Under a roller conveyor, an air cylinder pushes the guides that centre a board. It hangs beside a 50 mm square steel cross tube of the welded frame and needs a carrier there. The carrier's upper face is level with the tube's underside. The cylinder's axis runs parallel to the tube, 45 mm from its side face. The cylinder is ISO 15552, bore 32, on two foot brackets 4 mm thick, whose M6 holes form a rectangle of 342 mm along the axis by 32 mm across. Its body comes within 9.5 mm of the carrier. At 6 bar it pushes 480 N. Its valve, 70 x 22 mm with two M5 screws 38 mm apart across the axis and ears 3 mm thick, should sit close by to keep the hoses short. A second 50 mm tube, its corners rounded to 7.5 mm, butts square against the same side of the cross tube, with the undersides level. The two M6 holes at one end of the cylinder lie under it, 3 mm in from its side face. One per machine, 40 a year.

The frame is welded, so the carrier is simplest as a plate welded under the tube: 6 mm S235, laser-cut and tapped, painted with the frame.

It measures 370 x 120 mm. A strip 45 mm wide lies under the tube for the weld, and 75 mm stands out beside it. One end reaches 17 mm under the second tube, so the weld between the two tubes is ground flush there first. The cylinder's axis falls 30 mm off the plate's centreline, and its four M6 threads keep 14 mm to the edges.

An M6 x 10 screw through a 4 mm foot fills the 6 mm thread exactly. Under the second tube that leaves only 0.3 mm over the screw's tip, which the tolerances of screw and plate can use up. The two screws there therefore get a 1.6 mm washer under the head, and 4.4 mm of thread still holds them. The 480 N acts along the tube, 45 mm from its face. That is a moment of only 22 N·m in the plane of the plate, where it is stiffest. The axis also hangs 32 mm below the plate, which adds 480 x 32 / 342 = 45 N up and down at the feet.

The valve stands on the upper face, midway between the feet and directly over the cylinder. Its M5 x 10 screws come 1 mm through, well short of the cylinder's body. The rims are broken on both faces.

The part in build123d (millimetres):

```python
"""Cylinder plate, its underside on z = 0 and its middle at the origin. The cross tube's side face lies at y = -15, its underside at z = 6; the second tube covers the end toward +x."""

from build123d import *

UP = (0, 0, 1)
DOWN = (0, 0, -1)
RIGHT = (1, 0, 0)
BACK = (0, 1, 0)
CUT = Mode.SUBTRACT
EDGE_BREAK = 0.4  # on cut edges that a hand or a cable meets
PLATE_R = 8
EAR = 16
CYLINDER = (45, 294, 32)
CYLINDER_Y = -450
CYLINDER_FOOT = (32, 24, 32)
CYLINDER_HOLES = (CYLINDER[1] + 2 * CYLINDER_FOOT[1], CYLINDER_FOOT[2])
CYLINDER_PLATE = (370, 120, 6)
CYLINDER_PLATE_Y = -480
VALVE = (70, 22, 35)


def at(x=0, y=0, z=0, way=UP, across=None):
    """A place whose z axis points along way and whose x axis points along across."""
    return Plane((x, y, z), across or (BACK if way[0] else RIGHT), way).location


def both(size):
    return (-size / 2, size / 2)


def four(a, b):
    return [(u, v) for u in both(a) for v in both(b)]


def on(place, points, z=0):
    return [place * Pos(u, v, z) for u, v in points]


def bosses(d, length, places, mode=Mode.ADD):
    with Locations(*places):
        Cylinder(d / 2, length, align=(Align.CENTER, Align.CENTER, Align.MIN), mode=mode)


def holes(d, depth, places):
    bosses(d, depth, [p * Pos(0, 0, -depth) for p in places], CUT)


def oblong(w, h, r=PLATE_R, x=0, y=0):
    with BuildSketch() as sketch:
        with Locations((x, y)):
            RectangleRounded(w, h, r)
    return sketch.sketch


def flat_plate(w, h, t, r=PLATE_R, drilled=(), window=None):
    """A plate on z = 0 with sets of (diameter, points) through it."""
    with BuildPart() as part:
        extrude(oblong(w, h, r), t)
        for d, points in drilled:
            holes(d, t, on(at(z=t), points))
        if window:
            extrude(oblong(*window, 20), t, mode=CUT)
    return part.part


def dressed(blank, *ways):
    """The blank with the cut edges broken round its outermost faces on each of these sides."""
    with BuildPart() as part:
        add(blank)
        chamfer([e for way in ways for face in part.faces().group_by(Axis((0, 0, 0), way))[-1] for e in face.outer_wire().edges()], EDGE_BREAK)
    return part.part


def ears(size):
    return [(0, v) for v in both(size[1] + EAR)]


y = CYLINDER_Y - CYLINDER_PLATE_Y

result = dressed(flat_plate(*CYLINDER_PLATE, drilled=[(6, [(u, y + v) for u, v in four(*CYLINDER_HOLES)]), (5, [(u, y + v) for u, v in ears(VALVE)])]), UP, DOWN)
```
